On a three-point implement the top link pushes against a mast with two legs. This is one leg; the same part serves left and right.

Distances along the leg's line in side view, from the foot bolt:
- foot bolt M16 at 0;
- head bolt M16 at 222 mm, shared with a brace on the leg's inner side;
- top link pin, 18.95 mm, at 287 mm.

Across the machine, the foot's outer face lies on a lug 179 mm from the centre line. The head's inner face is 26 mm from the centre line. The lug ends 30 mm above the foot bolt. Both ends must lie parallel to the centre plane.

The top link pushes 2.2 kN rearwards on each leg. With the brace's reaction this leaves a pull of about 1.3 kN along the leg. It works and stands outdoors. We need 800 a year.

The leg has to step inwards between two parallel ends. One flat bar with two opposite bends does this without welding.

I use 50 x 12 mm S235, which puts the two ends 141 mm apart. The pull then bends the bar on its thin side. If one end took the whole moment, at its 17 mm bolt hole, that would be 1,300 × 141 / 792 mm³ = 231 MPa, right at yield. Clamped at both ends, as it is, it sees about half.

The bends are 45° with an inside radius of 24 mm, twice the thickness. The lower bend starts about 38 mm above the foot bolt, above the lug's top. The head is straight for long enough to keep the head bolt's hole 10 mm clear of the upper bend.

The top hole is 19.5 mm, a running fit for the pin, with 20 mm of steel beyond it. The leg is powder coated.

CAD program (CadQuery, mm):

```python
"""Mast leg.

x runs up the leg from its lower end, 25 mm below the foot bolt.
y runs toward the machine's centre line, from the middle of the foot's thickness.
"""

from math import radians, tan
import cadquery as cq

FLAT_T = 15
M16_HOLE = 17
HITCH_SPAN = 400
MAST_GAP = 52
UPPER_HOLE = 19.5
COLLAR_T = 6
LUG_Y = HITCH_SPAN / 2 - COLLAR_T - FLAT_T / 2
MAST_T = 12
MAST_R = 30
LEG_W, LEG_CRANK, LEG_FOOT, LEG_HEAD = 50, 45, 75, 126
HOLE_END, TOP_END, HEAD_PITCH = 25, 30, 65  # bolt and pin holes from the ends, and from each other

LEG_OFFSET = LUG_Y - FLAT_T / 2 - MAST_T - MAST_GAP / 2
LEG_TOP = LEG_FOOT + LEG_OFFSET / tan(radians(LEG_CRANK))  # x of the upper corner
LEG_END = LEG_TOP + LEG_HEAD
LEG_HOLES = [(HOLE_END, M16_HOLE), (LEG_END - TOP_END - HEAD_PITCH, M16_HOLE), (LEG_END - TOP_END, UPPER_HOLE)]

half = MAST_T / 2
mitre = half * tan(radians(LEG_CRANK / 2))

# the corners of the bar's two sides, lower bend first
foot_inner = (LEG_FOOT - mitre, half)
foot_outer = (LEG_FOOT + mitre, -half)
head_inner = (LEG_TOP + mitre, LEG_OFFSET - half)
head_outer = (LEG_TOP - mitre, LEG_OFFSET + half)

bar = (
    cq.Workplane("XY")
    .polyline([
        (0, -half),
        foot_outer,
        head_inner,
        (LEG_END, LEG_OFFSET - half),
        (LEG_END, LEG_OFFSET + half),
        head_outer,
        foot_inner,
        (0, half),
    ])
    .close()
    .extrude(LEG_W / 2, both=True)
)

# bends
for (x, y), radius in [
    (foot_inner, MAST_R - half),
    (foot_outer, MAST_R + half),
    (head_inner, MAST_R - half),
    (head_outer, MAST_R + half),
]:
    bar = bar.edges(cq.selectors.NearestToPointSelector((x, y, 0))).fillet(radius)

# bolt and pin holes
for x, d in LEG_HOLES:
    bar = bar.cut(
        cq.Workplane("XZ").center(x, 0).circle(d / 2).extrude(LEG_OFFSET + MAST_T, both=True)
    )

result = bar
```
